- Carries one end of a delivery robot's rear axle on a chassis rail, and two fender stays beside it.
- Datum: the rail's top centreline, straight below the axle; x points outboard, y forward.
- Rail: 25 mm wide steel tube with corners of 3 mm radius.
- Axle foot: flat, 10 mm thick, covering x -10 to 34 and y ±46. Two M8 bolts at x 24, y ±36, with lock nuts below.
- Stay feet: 5 x 20 mm, standing at x 32 to 37, centred on y ±62, welded on.
- The tyre's side is at x 46.
- An encoder ring, 49 mm in diameter, turns with the axle shaft at x 40 to 46; its lowest point is 3 mm above the rail's top.
- Load: the frame hangs from the axle by these bolts, with 1,030 N on the pair at a 3 g bump.
- Wet, salty spray.
- 60 a year.

Both bolts lie outboard of the rail, so the part is a flat plate that overhangs it. The nuts then sit beside the rail, with about 4 mm between their corners and its wall.

The plate is 44 x 158 mm, laser-cut from S235 so that it welds easily. It starts at x -6, which leaves 3.5 mm of flat rail top for the inner weld. It ends at x 38, just past the stays, 8 mm short of the tyre and 2 mm short of the encoder ring, which dips 3 mm below the plate's top. Fore and aft it runs 7 mm past each stay to take the weld round the foot.

The bolts pull 11.5 mm outside the rail's edge: 1,030 N x 11.5 mm = 11.8 N m. If only 40 mm of plate works at each bolt, 6 mm thickness gives 25 MPa, far below yield. The bolt holes are 9 mm.

CAD program (OpenSCAD, mm):

```openscad
// Axle pad.

$fn = 96;

SIDES = [-1, 1];
CLEAR_8 = 9;
PLATE = 6;
STAY_Y = 62;
RAIL_X = 170;
AXLE_BOLT_X = 194;
AXLE_BOLT_Y = 36;
eps = 0.01;

// Holes that go through the plate at each place.
module holes(places, d) {
    for (p = places)
        translate([p[0], p[1], -eps])
            cylinder(d = d, h = PLATE + 2 * eps);
}

module pad(w, h, r, centre = [0, 0]) {
    translate(centre)
        offset(r = r)
            square([w - 2 * r, h - 2 * r], center = true);
}

module axle_pad() {
    difference() {
        linear_extrude(height = PLATE)
            pad(44, 2 * STAY_Y + 34, 4, centre = [16, 0]);
        holes([for (s = SIDES) [AXLE_BOLT_X - RAIL_X, s * AXLE_BOLT_Y]], CLEAR_8);
    }
}

axle_pad();
```
